- Covers the open side of a positioner's control cabinet, 400 V inside.
- Datum: top of the cabinet's floor, in the middle of the open side; u across, v up.
- Cabinet: 600 mm wide and 744 mm high between floor and roof, which are 3 mm each. Its frame is 28 mm wide at the sides, 20 mm above and below.
- M5 threads in the frame at u = ±284 with v = 40, 372 and 704, and at u = 0 with v = 10 and 734.
- A foam seal, 3 mm thick, lies on the frame and works at 2 mm.
- An earth strap with an M8 lug ends at (-150, 90).
- Grinding dust outside. Opened for service only, by one person.
- 12 a year.

The door is opened seldom, so it needs no hinges or lock: it is screwed on and lifts off. A flat sheet of DC01, 596 x 747 mm and 3 mm thick, weighs 10.5 kg, which one person can hold.

The eight screws stand up to 332 mm apart. With 3 mm of thickness the sheet presses the foam between them without folded edges, so the piece is only laser-cut. It covers the frame all round, and stays 2 mm inside the cabinet's sides so that no edge stands out. The corners are rounded to 6 mm.

The screw holes are 5.5 mm. A 9 mm hole takes the earth screw. The paint is left off round it, since the door must be earthed when it hangs free of its screws.

The part in OpenSCAD (millimetres):

```openscad
// Cabinet door. Lifts off, as far as its earth strap lets it.

$fn = 96;

CLEAR_M5 = 5.5;
CLEAR_M8 = 9;
CAB_W = 600;
CAB_H = 744;
CAB_T = 2;
CAB_CAP_T = 3;
DOOR_LIP_W = 20;
DOOR_EARTH = [-150, 90];
SIDE_SCREWS = [for (y = [-284, 284], z = [40, 372, 704]) [y, z]];
DOOR_SCREWS = concat(SIDE_SCREWS, [[0, DOOR_LIP_W / 2], [0, CAB_H - DOOR_LIP_W / 2]]);
eps = 0.01;

// Through holes along z.
module holes(points, d) {
    for (p = points)
        translate([p[0], p[1], -eps])
            cylinder(d = d, h = CAB_CAP_T + 2 * eps);
}

module rounded_rectangle(w, h, r) {
    offset(r = r)
        square([w - 2 * r, h - 2 * r], center = true);
}

difference() {
    translate([0, CAB_H / 2, 0])
        linear_extrude(height = CAB_CAP_T)
            rounded_rectangle(CAB_W - 2 * CAB_T, CAB_H + CAB_CAP_T, 6);
    holes(DOOR_SCREWS, CLEAR_M5);
    holes([DOOR_EARTH], CLEAR_M8);
}
```
